One shaft carries a motor's rotor, drives the machine and turns the encoder. Stations are in mm from the mounting face, rearward positive.

- Output: 16 h6, tip at -35, key 5 x 5 x 20 from the tip with its floor 5 from the axis, M5 end thread.
- Lip seal on 19.8, from -7 to -2.
- Bearings: bore 20 from 0 to 14, bore 15 from 65 to 76. Shoulders may reach 28 and 21 across.
- Rotor core and end rings: bore 22, from 22 to 64. The core's tab is 2.9 wide and reaches in to 9.9 from the axis.
- Encoder hub: bore 8, 6.5 deep, seated at 80 and held by an M3 screw. Its 2 mm pin at 82.5 reaches in to 3 from the axis.
- Key, tab and pin lie in line.
- Load: 334 N radial at -21.5, 108 N axial, 5.2 N m, up to 5,000 rpm.
- 20,000 a year.

The neighbours set most diameters, and the stress is mild. At the middle of the front bearing, 334 N x 28.5 mm bends the 20 mm journal to 12 MPa, and 5.2 N m puts 6.5 MPa of shear in the plain 16 mm end. Plain C45 is enough, turned from bar and ground on its seats.

The largest diameter is a 26 mm collar between front bearing and rotor. It gives both a stop, and everything else slides on from one end or the other. A short 19 mm collar does the same for the rear bearing and touches its inner ring only.

The journals finish 0.002 to 0.011 mm over the bearing bores, so both rings sit tight. The 21.94 mm core seat leaves room for adhesive.

The groove for the tab is 3 mm wide. The pin's slot is 2.05 mm wide and open at the end, so the hub slides on in one position. The stub is 6.2 mm long, 0.3 short of the hub's bore, so the screw clamps the hub on its shoulder.

The part in OpenSCAD (millimetres):

```openscad
// Shaft.

$fn = 96;
eps = 0.01;

LEAD_IN = 0.5;
FRONT_BEARING = [20, 47, 14];
REAR_BEARING = [15, 35, 11];
JOURNAL_GRIP = 0.01;
REAR_BEARING_Z = 65;
SHAFT_D = 16;
TIP_Z = -35;
TIP_CHAMFER = 1;
LAND_D = 19.8;
LAND_Z = -8;
LAND_FILLET = 0.8;
KEY_W = 5;
KEY_L = 20;
KEY_FLOOR = 5;
KEYWAY_W = 4.98;
END_THREAD = 5;
END_SINK = 1.1;  // depth
END_TAP = 12;    // depth
END_DRILL = 15;  // depth
COLLAR_D = 26;
CORE_SEAT_D = 21.94;
BACK_COLLAR_D = 19;
NECK_D = 12;
STUB_D = 7.98;
STUB_Z = 80;
STUB_L = 6.2;
HUB_THREAD = 3;
HUB_SINK = 0.3;
HUB_TAP = 7;
HUB_DRILL = 9;
TAB_GROOVE_W = 3;
TAB_FLOOR = 9.8;
HUB_PIN_AT = 2.5;
PIN_SLOT_W = 2.05;
PIN_SLOT_FLOOR = 2.9;
PIN_SLOT_END = STUB_Z + HUB_PIN_AT - LEAD_IN;
STACK_Z = 25;
SHEET = 0.5;
SHEETS = 72;
STACK_L = SHEET * SHEETS;
RING_T = 3;
PITCH = [[2.5, 0.45], [3, 0.5], [4, 0.7], [5, 0.8]];  // ISO 261 coarse

// A blind tapped hole along +z from its mouth, with its countersink and drill point.
module tapped(d, tap, drill, sink) {
    core = (d - lookup(d, PITCH)) / 2;
    rotate_extrude()
        polygon([
            [0, -eps], [d / 2 + sink + eps, -eps], [d / 2, sink], [d / 2, tap],
            [core, tap], [core, drill], [0, drill + core * tan(20)]
        ]);
}

// A round-ended slot along the shaft, between end centres z1 and z2, cut up from its floor.
module slot(z1, z2, width, floor_y, depth) {
    hull()
        for (z = [z1, z2])
            translate([0, floor_y, z])
                rotate([-90, 0, 0])
                    cylinder(d = width, h = depth);
}

// From the tip to the collar behind the front bearing.
function shaft_front_corners() =
    let (r = SHAFT_D / 2, land = LAND_D / 2, journal = (FRONT_BEARING[0] + JOURNAL_GRIP) / 2)
    [
        [r - TIP_CHAMFER, TIP_Z],
        [r, TIP_Z + TIP_CHAMFER],
        for (a = [180:-3.75:90])
            [r + LAND_FILLET * (1 + cos(a)), LAND_Z - LAND_FILLET * (1 - sin(a))],
        [land - LEAD_IN, LAND_Z],
        [land, LAND_Z + LEAD_IN],
        [land, -0.3],
        [journal, 0],
        [journal, FRONT_BEARING[2]],
        [COLLAR_D / 2, FRONT_BEARING[2]]
    ];

// From the same collar to the encoder's end: each step has a lead-in.
function shaft_rear_corners() =
    let (steps = [
        [COLLAR_D, STACK_Z - RING_T],
        [CORE_SEAT_D, STACK_Z + STACK_L + RING_T + 0.3],
        [BACK_COLLAR_D, REAR_BEARING_Z],
        [REAR_BEARING[0] + JOURNAL_GRIP, REAR_BEARING_Z + REAR_BEARING[2]],
        [NECK_D, STUB_Z],
        [STUB_D, STUB_Z + STUB_L]
    ])
    [
        [COLLAR_D / 2, STACK_Z - RING_T],
        for (i = [1:len(steps) - 1])
            let (r = steps[i][0] / 2, start = steps[i - 1][1], end = steps[i][1])
            each [[r, start], [r, end - 0.3], [r - 0.3, end]]
    ];

difference() {
    rotate_extrude()
        polygon(concat(
            [[0, TIP_Z]],
            shaft_front_corners(),
            shaft_rear_corners(),
            [[0, STUB_Z + STUB_L]]
        ));

    translate([0, 0, TIP_Z])
        tapped(END_THREAD, END_TAP, END_DRILL, END_SINK);
    translate([0, 0, STUB_Z + STUB_L])
        mirror([0, 0, 1])
            tapped(HUB_THREAD, HUB_TAP, HUB_DRILL, HUB_SINK);

    slot(TIP_Z - KEY_L, TIP_Z + KEY_L, KEYWAY_W, KEY_FLOOR, KEY_W);

    // Groove for the tabs of the rotor laminations
    slot(STACK_Z, REAR_BEARING_Z, TAB_GROOVE_W, TAB_FLOOR, 3);

    // Slot for the pin of the disc hub
    slot(PIN_SLOT_END, 2 * (STUB_Z + STUB_L) - PIN_SLOT_END, PIN_SLOT_W, PIN_SLOT_FLOOR, 2);
}
```
